A ring joins a robot's wrist to its forearm. The forearm side is screwed first, with the wrist absent; the wrist is then screwed on from the forearm's side.

- The two joint faces stand 22 mm apart. Each has a 62 mm pilot hole, 6 mm deep, and a hole for a 5 mm locating pin at 42 mm radius. The two pins stand in line.
- Forearm: twelve M6 threads on an 84 mm circle, with the pin midway between two of them. Its outside is 104 mm at the joint and swells to about 121 mm, 285 mm further back.
- Wrist: twelve M5 threads that meet its face on a 115 mm circle and lean outward by 10° toward the forearm; one of them lies at the pin's angle. Its neck is 130 mm across.
- Four leads pass through the middle, gripped by an 18 mm long rubber grommet for a 32 mm hole, pushed in from the wrist's side. A 32 mm tube ends there from the forearm.
- 900 N m of bending at peak; spray.
- 200 a year.

Two bolt circles have to share one short ring. The M6 screws sit inside, on 84 mm, with their heads sunk 7 mm into the wrist's side so that the wrist closes flat over them. The M5 screws sit outside and fall between them.

A straight driver for the M5 screws would hit the forearm where it swells. Their holes lean out by 10°, and the ring's back edge is turned to a matching cone, so each head sits square.

At 900 N m the most loaded M5 sees 4 × 900 / (12 × 0.115) = 2.6 kN, well under its clamping force.

The ring is 132 mm across, turned from C45, then tumbled and blackened; the leaning holes are drilled in a jig. A spigot on each side centres its neighbour. The bore is 32.3 mm for tube and grommet, and opens to 50 mm on the wrist's side, where the grommet's collar lies.

Blackening alone rusts in spray. So once the wrist is screwed on, the ring's rim, its cone, the 2 mm of flat between cone and forearm, and the M5 heads are wiped free of oil and brushed with two-pack epoxy paint, at least 60 µm thick and carried over both seams. Painted any earlier, the ring would have paint under the heads and in the joints, where it creeps and costs clamping force. Whoever takes the wrist off later renews the coat.

The model, in CadQuery:

```python
"""Wrist ring, about z. The wrist's joint face lies at z = 298 and the forearm's at z = 320; z = 0 is the axis on which the wrist bends."""

import math
import cadquery as cq

SLIP = 0.04  # comes off a spigot or shaft
CLEAR = {3: 3.4, 4: 4.5, 5: 5.5, 6: 6.6, 8: 9, 10: 11, 12: 13.5, 16: 17.5, 20: 22}  # ISO 273, medium
GUIDE_D = 32
RING_FROM, RING_TO, RING_D = 298, 320, 132
RING_SPIGOT = 62
RING_SPIGOT_H = 5
RING_GROMMET = 300
TIP_CIRCLE = 84
NECK_CIRCLE, NECK_LEAN, RING_CONE = 122, 10, 12  # the wrist's screws lean out from a cone on the ring's back, so that a driver clears the forearm

RING_DOWEL = [(TIP_CIRCLE / 2, 0)]
NECK_SLOPE = math.tan(math.radians(NECK_LEAN))
NECK_HEAD = RING_TO - (NECK_CIRCLE / 2 + RING_CONE - RING_D / 2) * NECK_SLOPE
NECK_GRIP = (NECK_HEAD - RING_FROM) / math.cos(math.radians(NECK_LEAN))
EDGE = 0.5  # chamfer of turned corners

RING_SINK = 7
GUIDE_SEAT = GUIDE_D + 0.3
RING_FRONT = cq.Workplane(cq.Plane(origin=(0, 0, RING_FROM), xDir=(1, 0, 0), normal=(0, 0, -1)))
RING_BACK = cq.Workplane("XY", origin=(0, 0, RING_TO))

bottom, top = RING_FROM - RING_SPIGOT_H, RING_TO + RING_SPIGOT_H
spigot_r = RING_SPIGOT / 2 - SLIP
ring_r = RING_D / 2
grommet_r = (RING_SPIGOT - 12) / 2
guide_r = GUIDE_SEAT / 2

outside = [
    (spigot_r - EDGE, bottom),
    (spigot_r, bottom + EDGE),
    (spigot_r, RING_FROM),
    (ring_r - EDGE, RING_FROM),
    (ring_r, RING_FROM + EDGE),
    (ring_r, RING_TO - RING_CONE * NECK_SLOPE),
    (ring_r - RING_CONE, RING_TO),
    (spigot_r, RING_TO),
    (spigot_r, top - EDGE),
    (spigot_r - EDGE, top),
]
inside = [
    (grommet_r + EDGE, bottom),
    (grommet_r, bottom + EDGE),
    (grommet_r, RING_GROMMET),
    (guide_r + EDGE, RING_GROMMET),
    (guide_r, RING_GROMMET + EDGE),
    (guide_r, top - EDGE),
    (guide_r + EDGE, top),
]

collar = (
    cq.Workplane("XZ")
    .polyline(outside + inside[::-1])
    .close()
    .revolve(360, (0, 0, 0), (0, 1, 0))
)

# forearm screws and their counterbores
collar = (
    collar.copyWorkplane(RING_FRONT)
    .polarArray(TIP_CIRCLE / 2, 15, 360, 12)
    .cboreHole(CLEAR[6], 11, RING_SINK)
)

# neck dowel and forearm dowel
collar = collar.copyWorkplane(RING_FRONT).pushPoints(RING_DOWEL).hole(5, 6)
collar = collar.copyWorkplane(RING_BACK).pushPoints(RING_DOWEL).hole(5, 6)

# neck screws, square to the cone
lean = math.radians(NECK_LEAN)
neck_seat = cq.Plane(
    origin=(NECK_CIRCLE / 2, 0, NECK_HEAD),
    xDir=(math.cos(lean), 0, -math.sin(lean)),
    normal=(math.sin(lean), 0, math.cos(lean)),
)
neck_screw = (
    cq.Workplane(neck_seat)
    .workplane(offset=1)
    .circle(CLEAR[5] / 2)
    .extrude(-(NECK_GRIP + 2))
)
for angle in range(0, 360, 30):
    collar = collar.cut(neck_screw.rotate((0, 0, 0), (0, 0, 1), angle))

result = collar
```
